Three of these carry a floor-standing loudspeaker stand on hard floors and through carpet, and level it; 60,000 are needed a year. Measured from the floor, the underside of the base is 26 mm up in the normal setting. Each foot screws into an M8 thread there, 29 mm deep, and is locked by a thin nut, 4 mm high, tightened against the underside. The user must be able to raise each corner by 8 mm with at least 12 mm of thread still engaged, and hold the foot still with a small spanner while tightening the nut. If the stand is tilted over one corner, that foot alone carries about 220 N.

Levelling sets the length. From the tip, the stem ends at 46 mm, so 20 mm sits in the base normally and 12 mm after 8 mm of raising.

The lock nut occupies 22 to 26 mm above the floor. Below it I put a hexagon from 17 to 20 mm, 10 mm across flats, which leaves 2 mm between the two. Under the hexagon a cone runs from 9.5 mm down to a blunt 2 mm tip. That goes through carpet, and at 220 N it presses with 70 MPa, harmless to steel but enough to dent a wooden floor.

For 60,000 a year I cold-head the hexagon on C10C wire, roll the thread and turn only the point. The wire is 7.1 mm, which rolls up to M8 with room for the nickel plating. The first 1.25 mm above the hexagon stays unthreaded as run-out.

CAD program (FreeCAD, mm):

```python
"""Spike."""

import math

import FreeCAD as App
import Part
from FreeCAD import Vector

SPIKE_D, SPIKE_TIP, SPIKE_CONE, SPIKE_HEAD, SPIKE_L = 9.5, 2, 17, 20, 46
SPIKE_AF = 10  # hexagon for a 10 mm spanner, which holds the spike against its lock nut
SPIKE_M, SPIKE_PITCH, SPIKE_WIRE = 8, 1.25, 7.1  # M8-6g stem, good for 8 mm of levelling


def hexagon(z, across_flats):
    r = across_flats / 2 / math.cos(math.pi / 6)
    points = [
        Vector(r * math.cos(i * math.pi / 3), r * math.sin(i * math.pi / 3), z) for i in range(6)
    ]
    return Part.Face(Part.makePolygon(points + points[:1]))


cone = Part.makeCone(SPIKE_TIP / 2, SPIKE_D / 2, SPIKE_CONE)
head = hexagon(SPIKE_CONE, SPIKE_AF).extrude(Vector(0, 0, SPIKE_HEAD - SPIKE_CONE))
neck = Part.makeCylinder(SPIKE_WIRE / 2, SPIKE_PITCH, Vector(0, 0, SPIKE_HEAD))
stem = Part.makeCylinder(
    SPIKE_M / 2, SPIKE_L - SPIKE_HEAD - SPIKE_PITCH, Vector(0, 0, SPIKE_HEAD + SPIKE_PITCH)
)

spike = head.multiFuse([neck, stem, cone]).removeSplitter()

result = spike
Part.show(result)
```
